This part closes the back of a hoist pendant and lies in the operator's palm. It comes off for wiring.

Datum: centre of the joint, z to the rear, x along.
- Frame: band 311 × 79 mm, 0.5 mm proud of the shells' outline of 310 × 78 mm, face at z 5. Its groove, 2.5 mm wide and 1 mm inside the shells' outline, 1.5 mm at the ends, has its floor at z 1.5 and holds a 2 mm gasket, to be squeezed by a quarter.
- The joint and gasket climb over a 42 mm collar with 13 mm high lugs, 61 mm across, beyond x -143, and over a 45 × 30 mm port beyond x 144.5, with ramps 63 mm wide. The groove is 1.6 mm deep there.
- Six 3.9 × 45 mm screws with 0.8 mm washers at x 0 and ±120, y ±32. Frame spigots round them, 6.6 mm across, reach z 8. The front shell's pilot holes run from z -8 to -26.
- Contact blocks reach z 26.9.
- 230 V inside, IP65, -25 to +40 °C.
- 30,000 a year.

Flame-retardant PP insulates and moulds well as a thin shell. Plain grades turn brittle in sunlight and in frost, so it must be an impact copolymer with UV stabiliser, rated for -25 °C. The cover is injection moulded with its parting along the rim, 3 mm walls and sides drafted by 2°.

The outside lies at z 31 and the inside at z 28, which clears the contact blocks by 1.1 mm. The rear edge is rounded by 14 mm for the palm.

A tongue 1.4 mm wide follows the rim, also over collar and port. It ends 1.5 mm above the groove's floor, so the 2 mm gasket is squeezed by 25%.

The screw heads sit in recesses at z 22. With the washer, a 45 mm screw then reaches z -22, which puts 14 mm of it, point included, in the front shell's pilot hole. The bosses are tied to the side wall, and each has a 7.4 mm socket for the frame's spigot, with 0.4 mm of play all round.

The part in CadQuery (millimetres):

```python
"""Rear cover."""

import cadquery as cq
from math import cos, radians, tan

LENGTH, WIDTH, BOW, CORNER = 310, 78, 5, 16
FRONT = 33.5
REAR_EDGE = 14
BAND = 5
SIDE_DRAFT = 2
REAR = 31
WALL = 3
DRAFT = 0.6
TONGUE = (1.5, 2.9)
WEB, SADDLE_GROOVE, SADDLE_PLAY, GASKET_H, SQUEEZE = 1.5, 1.6, 0.2, 2, 0.5
END_INSET = 0.5
COVER_SCREWS = [(x, y) for x in (-120, 0, 120) for y in (-32, 32)]
SCREW_SEAT, RECESS_R = 22, 5.2
BOSS_R = 4.6
COVER_HOLE = 4.5
SPIGOT_R, SPIGOT_H, SPIGOT_PLAY = 3.3, 3, 0.4
COLLAR_R = 21
LUG_Y = 24
LUG_R = 6.5
SEAT_X = -146
PORT_W = 45
PORT_H = 30
PORT_SLOPE = 4
PORT_BACK = 147.5
PORT_RAMP, SKIN = (63, 35), 1.1  # width and slope of the gasket's way over the port, and the shell's wall before it


def bowed(length, width, bow, corner, inset):
    """A rounded rectangle whose ends bow outward."""
    x, y = length / 2 - bow, width / 2
    wire = (
        cq.Workplane()
        .moveTo(x, -y)
        .threePointArc((length / 2, 0), (x, y))
        .lineTo(-x, y)
        .threePointArc((-length / 2, 0), (-x, -y))
        .close()
        .val()
    )
    wire = wire.fillet2D(corner, wire.Vertices())
    return wire.offset2D(-inset, "arc")[0] if inset else wire


def plan(inset, shorter=0):
    return bowed(LENGTH - 2 * shorter, WIDTH, BOW, CORNER, inset)


def flared(wire, height):
    """A solid that rises from the outline and widens by the draft."""
    top = wire.offset2D(height * tan(radians(DRAFT)), "intersection")[0]
    return cq.Solid.makeLoft([wire, top.translate(cq.Vector(0, 0, height))])


def collar(grow=0):
    seat = (SEAT_X + WALL, 0, 0)
    lugs = (
        cq.Workplane("YZ", origin=seat)
        .slot2D(2 * (LUG_Y + LUG_R + grow), 2 * (LUG_R + grow))
        .extrude(-WIDTH)
    )
    return cq.Workplane("YZ", origin=seat).circle(COLLAR_R + grow).extrude(-WIDTH).union(lugs)


def port_outline(grow=0, width=PORT_W, slope=PORT_SLOPE):
    y, z = width / 2 + grow / cos(radians(slope)), PORT_H / 2 + grow
    top = y - z * tan(radians(slope))
    return (
        cq.Sketch()
        .polygon([(y, 0), (top, z), (-top, z), (-y, 0), (-top, -z), (top, -z), (y, 0)])
        .vertices(">Y or <Y")
        .fillet(max(2.5 + grow, 0.8))
        .reset()
    )


def port_ramps(grow, inset):  # they lead the gasket over the port at a slope that the tongue presses without wiping
    inside = cq.Workplane(obj=plan(inset)).toPending().extrude(PORT_H, taper=DRAFT)
    return (
        cq.Workplane("YZ", origin=(PORT_BACK - 2 * WALL, 0, 0))
        .placeSketch(port_outline(grow, *PORT_RAMP))
        .extrude(PORT_H)
        .intersect(inside)
    )


def saddle(half, grow):
    """The joint between frame and shells: flat along the band, rising over collar and port."""
    port = (
        cq.Workplane("YZ", origin=(PORT_BACK - WALL, 0, 0))
        .placeSketch(port_outline(grow))
        .extrude(WIDTH)
    )
    return (
        cq.Workplane()
        .box(2 * LENGTH, 2 * WIDTH, 2 * half)
        .union(collar(grow))
        .union(port)
        .union(port_ramps(grow, SKIN))
    )


def seal_track(insets, lift):
    """A wall round the outline that starts `lift` above the floor of the gasket groove."""
    height = COLLAR_R + SQUEEZE
    inner = cq.Workplane(obj=plan(insets[1], END_INSET)).toPending().extrude(height, taper=DRAFT)
    return (
        cq.Workplane(obj=flared(plan(insets[0], END_INSET), height))
        .cut(inner)
        .cut(saddle(WEB + lift, lift - SADDLE_GROOVE))
    )


def hull(height, edge, inset=0):
    return (
        cq.Workplane(obj=plan(inset).translate(cq.Vector(0, 0, BAND)))
        .toPending()
        .extrude(height - BAND - inset, taper=SIDE_DRAFT)
        .faces(">Z")
        .edges()
        .fillet(edge - inset)
    )


def screw_posts(radius, z, places=COVER_SCREWS):  # bosses, each tied to the side wall
    outline = (
        cq.Sketch()
        .circle(radius)
        .push([(0, BOSS_R)])
        .rect(1.1 * radius, 2 * BOSS_R)
        .reset()
        .clean()
    )
    post = flared(outline.faces().val().outerWire(), FRONT)
    return cq.Workplane().newObject(
        [post.moved(cq.Location((x, y, z), (0, 0, 180 if y < 0 else 0))) for x, y in places]
    )


def screw_cones(bottom, top, height, z):
    cone = cq.Solid.makeCone(bottom, top, height)
    return cq.Workplane().newObject([cone.moved(cq.Location((x, y, z))) for x, y in COVER_SCREWS])


def spigot_sockets():  # the frame's spigots reach in here and keep the cover screws 4 mm of creepage from the wires
    return screw_cones(SPIGOT_R + SPIGOT_PLAY, SPIGOT_R + SPIGOT_PLAY - 0.05, SPIGOT_H, BAND)


room = (
    hull(REAR, REAR_EDGE, WALL)
    .cut(screw_posts(BOSS_R, BAND))
    .cut(screw_posts(RECESS_R + 1.8, SCREW_SEAT - WALL))
)
cover = (
    hull(REAR, REAR_EDGE)
    .cut(room)
    .cut(saddle(BAND, SADDLE_PLAY))
    .union(seal_track(TONGUE, GASKET_H - SQUEEZE))
    .cut(spigot_sockets())
    .cut(screw_cones(RECESS_R, RECESS_R + 0.2, REAR - SCREW_SEAT, SCREW_SEAT))
    .cut(screw_cones(COVER_HOLE / 2 + 0.2, COVER_HOLE / 2, SCREW_SEAT - BAND, BAND))
)

result = cover
```
